Design the pinion on the swing motor of a welding robot. All depths are measured down from the motor's flange face.

The shaft is 22 mm with a 6 mm key, from a shoulder at 6 to its end at 40, and has an M8 thread in the end. The pinion drives a wheel of module 1.5 with 102 teeth, 100.5 mm from the shaft, whose teeth lie at 35 to 49. A 55 mm shaft seal sits at 9 to 17 and is already in place when motor and pinion are lowered through it and through the 58 mm hole below. The room ends at 52. Below the seal is grease; above it is the motor, which must stay dry.

Peak torque is 14 N m, top speed about 3,850 rpm. Play in the mesh may be 0.12 mm. Cost matters. 2,000 a year.

The centre distance gives 2 × 100.5 / 1.5 − 102 = 32 teeth, 51 mm over the tips. That is less than the seal's 55, so the teeth pass through it without touching the lip.

The teeth run from 33 to 50, longer than the wheel's at both ends, so small errors in depth cost no contact. At 14 N m they carry 14 / 0.024 = 583 N. I estimate 570 MPa on the flanks with load factors, and 42CrMo4 at 30 HRC bears 720. So the teeth are finish-hobbed in that state, with no quench to distort them and no grinding.

The seal rubs at 11 m/s, so its track alone is induction hardened, then ground together with the bore. A 43 mm neck parts track and teeth.

The keyway would lead grease up past the seal. A 31 mm recess in the lower end takes a 30 mm washer that shuts it, and hides the screw's head.

CAD program (CadQuery, mm):

```python
"""S pinion. z points up, and the motor's flange face lies at z = 228, so a depth in the brief is 228 - z."""

import math
import cadquery as cq


def polar(radius, angle):
    return radius * math.cos(math.radians(angle)), radius * math.sin(math.radians(angle))


LEAD_IN = 0.5
S_SERVO_SHAFT, S_SERVO_SHAFT_L = 22, 40
SEAL_55_BORE = 55
TURRET_PAD = 228
S_PINION_MODULE, S_PINION_TEETH = 1.5, 32
S_PINION_START, S_PINION_END = 178, 195
S_PINION_SEAT = TURRET_PAD - S_SERVO_SHAFT_L - 0.5
S_PINION_WASHER_OUTSIDE = 30  # shuts the keyway, which would lead grease past the seal
BACKLASH = 0.12


def cylinder(diameter, z0, z1):
    return cq.Workplane("XY", origin=(0, 0, z0)).circle(diameter / 2).extrude(z1 - z0)


def half_tooth(module, teeth, radius, backlash=BACKLASH):
    """Half the angle that an involute tooth of 20 degrees takes at a radius."""
    pitch_r = module * teeth / 2
    involute = lambda r: math.tan(a := math.acos(min(1, pitch_r * math.cos(math.radians(20)) / r))) - a
    return math.degrees((math.pi * module / 2 - backlash / 2) / 2 / pitch_r + involute(pitch_r) - involute(radius))


def tooth_gaps(module, teeth, start, end):
    pitch_r, step = module * teeth / 2, 360 / teeth
    radii = (pitch_r - 1.25 * module, pitch_r, pitch_r + 1.1 * module)
    one = [polar(r, half_tooth(module, teeth, r)) for r in radii]
    other = [polar(r, step - half_tooth(module, teeth, r)) for r in radii[::-1]]
    gap = (
        cq.Workplane("XY", origin=(0, 0, start))
        .moveTo(*one[0])
        .threePointArc(one[1], one[2])
        .lineTo(*other[0])
        .threePointArc(other[1], other[2])
        .close()
        .extrude(end - start)
        .val()
    )
    return cq.Workplane("XY").polarArray(0, 0, 360, teeth).eachpoint(lambda loc: gap.moved(loc))


S_KEYWAY = (6, S_SERVO_SHAFT / 2 + 2.8)

toothed = (
    cylinder(S_PINION_MODULE * (S_PINION_TEETH + 2), S_PINION_START, S_PINION_END)
    .edges("%CIRCLE")
    .chamfer(LEAD_IN)
)
neck = cylinder(43, S_PINION_END, 210.5)
collar = cylinder(SEAL_55_BORE, 210.5, 222).edges("%CIRCLE").chamfer(LEAD_IN)

pinion = (
    toothed.union(neck)
    .union(collar)
    .faces("<Z")
    .workplane()
    .cboreHole(S_SERVO_SHAFT, S_PINION_WASHER_OUTSIDE + 1, S_PINION_SEAT - S_PINION_START)
)
pinion = pinion.edges(cq.selectors.RadiusNthSelector(0)).chamfer(LEAD_IN)
pinion = pinion.faces("<Z").edges(cq.selectors.RadiusNthSelector(0)).chamfer(LEAD_IN)

width, reach = S_KEYWAY
pinion = pinion.cut(cq.Workplane("XY").box(reach, width, 1000, centered=(False, True, True)))
pinion = pinion.cut(tooth_gaps(S_PINION_MODULE, S_PINION_TEETH, S_PINION_START, S_PINION_END))

result = pinion
```
